This is the long rod of a parallelogram that works a robot's elbow: a crank pulls or pushes its lower end, and its upper end moves a lever on the elbow housing.

Pin centres: 1,100 mm. At each end two tapered bearings, 68 mm outside and 19 mm wide, sit with a 6 mm gap about the middle plane, each with a 68 mm seal, 7 mm wide, outside it. The upper end works in a 68 mm wide fork; at the lower end the crank's face is 35 mm from the middle plane.

When the arm folds, the elbow housing comes to 15 mm from the line of the pins, on the lower arm's side, 150 mm from the upper pin. On that side too, 90 mm polyurethane buffers meet the rod in an overrun: 6 mm along from the lower pin, 54 mm off the pin line, and 1,080 mm along, 86 mm off it.

Force 22 kN steady, 55 kN peak, both ways. The bearings need regreasing. 200 a year.

A straight rod deep enough for the force would run into the elbow housing, which leaves 15 mm beside the pin line. So the body bows away by 58 mm, and its near edge clears the housing by about 18 mm.

The bow turns the pull into bending: 55 kN x 58 mm = 3.2 kN m. An I-section 88 mm deep and 52 mm wide, with a 14 mm web, keeps bending and pull together near 80 MPa. Ductile iron carries that easily. The rod is sand-cast flat, parted on its middle plane with 4° of draft, and needs no cores.

Each eye is 60 mm wide, which leaves 4 mm a side in the fork. The 67.98 mm seats are bored from both sides to a 6 mm land that spaces the outer rings, and each pair is ground in line. Flat pads on the eyes meet the buffers. A nipple thread and a 3 mm hole at each end lead grease between the bearings.

The model, in build123d:

```python
"""Link."""

from functools import cache
from math import acos, atan2, cos, hypot, pi, radians, sin, tan
from typing import NamedTuple
from build123d import *

ARM = 1100
STOCK = 3
LEAD = 0.8
TIGHT = 0.02
BREAK = 0.5
EYE_R = 55
LINK_W, LINK_BOW, LINK_DEPTH = 30, 58, 88
EYE_FLATS = [(6, 54), (ARM - 20, 86)]  # the flats that meet the lower arm's buffers: along the link, and in front of its pins
LINK_BEARING = (40, 68, 19)
PITCHES = {3: 0.5, 4: 0.7, 5: 0.8, 6: 1, 8: 1.25, 10: 1.5, 12: 1.75, 16: 2, 20: 2.5}
CLEARANCE = {3: 3.4, 4: 4.5, 5: 5.5, 6: 6.6, 8: 9, 10: 11, 12: 13.5, 16: 17.5}
X = Vector(1, 0, 0)
Y = Vector(0, 1, 0)


class Holes(NamedTuple):
    """Like holes: their mouths, the way in, diameter and depth. kind: drill, ream or tap; sink: a counterbore's diameter and depth; broken: the mouths are chamfered."""
    at: list
    way: Vector
    d: float
    depth: float
    kind: str = "drill"
    through: bool = False
    sink: tuple = None
    broken: bool = False

    @property
    def core(self):
        return {"tap": round(self.d - PITCHES.get(self.d, 0) + 0.01, 1), "ream": self.d - (0.2 if self.d < 13 else 0.5)}.get(self.kind, self.d)

    @property
    def drilled(self):
        """Depth of the drill's full diameter."""
        return self.depth if self.through else self.depth + {"tap": 2.5 * PITCHES.get(self.d, 0), "ream": 1.5}.get(self.kind, 0)

    def back(self, length, sink=None):
        """The clearance holes for these tapped holes, in a piece of that thickness which lies on them."""
        return Holes([p - self.way * length for p in self.at], self.way, CLEARANCE[self.d], length, through=True, sink=sink)


class Seat(NamedTuple):
    """A machined face and its bores: steps of (diameter, depth) from a point, narrowing along the way in."""
    at: Vector
    way: Vector
    steps: list


def frame(at, way, across=None):
    """A plane at a point, with its z along way."""
    way = Vector(way)
    return Plane(origin=Vector(at), z_dir=way, x_dir=across or (X if abs(way.X) < 0.9 else Y))


def side(y):
    """For outlines in x and z; extrusions run toward -y."""
    return Plane.XZ.offset(-y)


def belt(circles, inset=0):
    """The face inside a taut belt that runs anticlockwise round circles (x, y, r); a negative r is a hollow."""
    discs = [(Vector(x, y), r - inset if r else 0) for x, y, r in circles]
    turns = [atan2((b - a).Y, (b - a).X) - acos((ra - rb) / (b - a).length) for (a, ra), (b, rb) in zip(discs, discs[1:] + discs[:1])]
    on = lambda k, t: discs[k][0] + Vector(cos(t), sin(t)) * discs[k][1]
    edges = []
    for k, (_, r) in enumerate(discs):
        sweep = (turns[k] - turns[k - 1]) % (2 * pi) - (2 * pi if r < 0 else 0)
        if r:
            edges.append(Edge.make_three_point_arc(on(k, turns[k - 1]), on(k, turns[k - 1] + sweep / 2), on(k, turns[k])))
        edges.append(Edge.make_line(on(k, turns[k]), on((k + 1) % len(discs), turns[k])))
    return Face(Wire(edges))


def corners(points, radius=0):
    """The circles that round an anticlockwise polygon's corners (x, y) or (x, y, radius)."""
    out = []
    for a, b, c in zip(points[-1:] + points[:-1], points, points[1:] + points[:1]):
        p, r = Vector(*b[:2]), b[2] if len(b) > 2 else radius
        u, v = (Vector(*a[:2]) - p).normalized(), (Vector(*c[:2]) - p).normalized()
        centre = p + (u + v).normalized() * (r / sin(radians(u.get_angle(v)) / 2))
        out.append((centre.X, centre.Y, r if v.cross(u).Z > 0 else -r))
    return out


def outline(points, radius=0):
    return belt(corners(points, radius))


def oblong(x0, y0, x1, y1, radius=0):
    return outline([(x0, y0), (x1, y0), (x1, y1), (x0, y1)], radius)


def disc(x, y, r):
    return Face(Wire.make_circle(r, Plane((x, y, 0))))


def prism(face, plane, length, taper=0, mode=Mode.ADD, both=False):
    if both and not taper:
        plane, length, both = plane.offset(-length), 2 * length, False
    return extrude(plane * face, abs(length), dir=plane.z_dir * (1 if length > 0 else -1), taper=taper, both=both, mode=mode)


def drafted(circles, plane, half, angle, mode=Mode.ADD):
    """A belt's outline drawn both ways from the parting plane."""
    inset = half * tan(radians(angle))
    return loft([plane.offset(k * half) * belt(circles, inset * abs(k)) for k in (-1, 0, 1)], ruled=True, mode=mode)


def spun(profile, plane=Plane.XY, mode=Mode.ADD):
    """Revolves corners (radius, height) or (radius, height, fillet) about the plane's z."""
    profile = [p for p, q in zip(profile, profile[1:] + profile[:1]) if hypot(p[0] - q[0], p[1] - q[1]) > 1e-6]
    area = sum(a[0] * b[1] - a[1] * b[0] for a, b in zip(profile, profile[1:] + profile[:1]))
    section = Plane(plane.origin, plane.x_dir, -plane.y_dir) * outline(profile if area > 0 else profile[::-1])
    return revolve(section, Axis(plane.origin, plane.z_dir), mode=mode)


def drill(*groups, over=STOCK + 3):
    """Threads are drawn plain, at the major diameter; blind holes end in the drill's point."""
    tools = []
    for h in groups:
        r, core, end = h.d / 2, h.core / 2, h.drilled
        edge, mouth = BREAK * h.broken, h.sink[0] / 2 if h.sink else r
        profile = [(0, -over), (mouth + edge + over, -over), (mouth, edge)] if edge else [(0, -over), (mouth, -over)]
        if h.sink:
            profile += [(mouth, h.sink[1]), (r + edge, h.sink[1])] + [(r, h.sink[1] + edge)] * h.broken
        if h.through:
            profile += [(r, end + 0.5), (0, end + 0.5)]
        else:
            point = end + core / tan(radians(59))
            profile += ([(r, h.depth), (core, h.depth), (core, end)] if r - core > 0.2 else [(r, point - r / tan(radians(59)))]) + [(0, point)]
        tool = Solid.revolve(Plane.XZ * outline(profile[::-1]), 360, Axis.Z)
        tools += [tool.moved(frame(p, h.way).location) for p in h.at]
    add(tools, mode=Mode.SUBTRACT)


def machine(*seats):
    """Faces and bores, each bore with its lead-in."""
    for s in seats:
        profile, top = [(0, -STOCK - 1)], -STOCK - 1
        for k, (d, depth) in enumerate(s.steps):
            profile += [(d / 2 + LEAD, top), (d / 2, top + LEAD)] if k else [(d / 2, top)]
            profile.append((d / 2, depth))
            top = depth
        spun(profile + [(0, top)], frame(s.at, s.way), Mode.SUBTRACT)


LINK_SEATS = [Seat(Vector(x, j * LINK_W, 0), -Y * j, [(2 * EYE_R + 4, 0), (LINK_BEARING[1] - TIGHT, LINK_W - 3), (60, LINK_W + 1)]) for x in (0, ARM) for j in (-1, 1)]
LINK_HOLES = Holes([Vector(x, -7, LINK_BOW - 1) for x in (200, ARM / 2 - 50, ARM - 200)], Y, CLEARANCE[6], 14, through=True)  # they hold it on the mill
LINK_NIPPLES = [Holes([Vector(x - i * (EYE_R - 3), 0, 0)], X * i, 6, 8, "tap") for x, i in ((0, 1), (ARM, -1))]
LINK_WAYS = [h._replace(d=3, depth=EYE_R - 32, kind="drill", through=True) for h in LINK_NIPPLES]  # lead the grease between the bearings


@cache
def link_casting():
    half = LINK_DEPTH / 2
    with BuildPart() as part:
        shape = [(0, 0, half), (230, LINK_BOW - half - 300, -300), (ARM - 230, LINK_BOW - half - 300, -300), (ARM, 0, half), (ARM - 230, LINK_BOW + half - 388, 388), (230, LINK_BOW + half - 388, 388)]
        drafted(shape, side(0), LINK_W - 4, 4)
        fillet([e for f in part.faces().filter_by(Plane.XZ) for e in f.edges()], 7)
        for x, (middle, flat) in zip((0, ARM), EYE_FLATS):
            prism(disc(x, 0, EYE_R - 3), side(0), LINK_W + STOCK, 4, both=True)
            prism(oblong(middle - 40, -flat, middle + 40, 6, 14), side(0), LINK_W - 2, 2, both=True)
        for j in (1, -1):
            for x0, x1 in ((190, ARM / 2 - 40), (ARM / 2 + 40, ARM - 190)):
                prism(belt([(x0, LINK_BOW - 1, half - 17), (x1, LINK_BOW - 1, half - 17)]), side(j * (LINK_W - 3)), j * 20, 20, Mode.SUBTRACT)
            for x in (0, ARM):
                prism(disc(x, 0, 28), side(j * (LINK_W + STOCK)), j * (LINK_W + STOCK), 6, Mode.SUBTRACT)
    return part.part


with BuildPart() as part:
    add(link_casting())
    machine(*LINK_SEATS)
    drill(LINK_HOLES, *LINK_NIPPLES, over=1)
    drill(*LINK_WAYS, over=1)

result = part.part
```
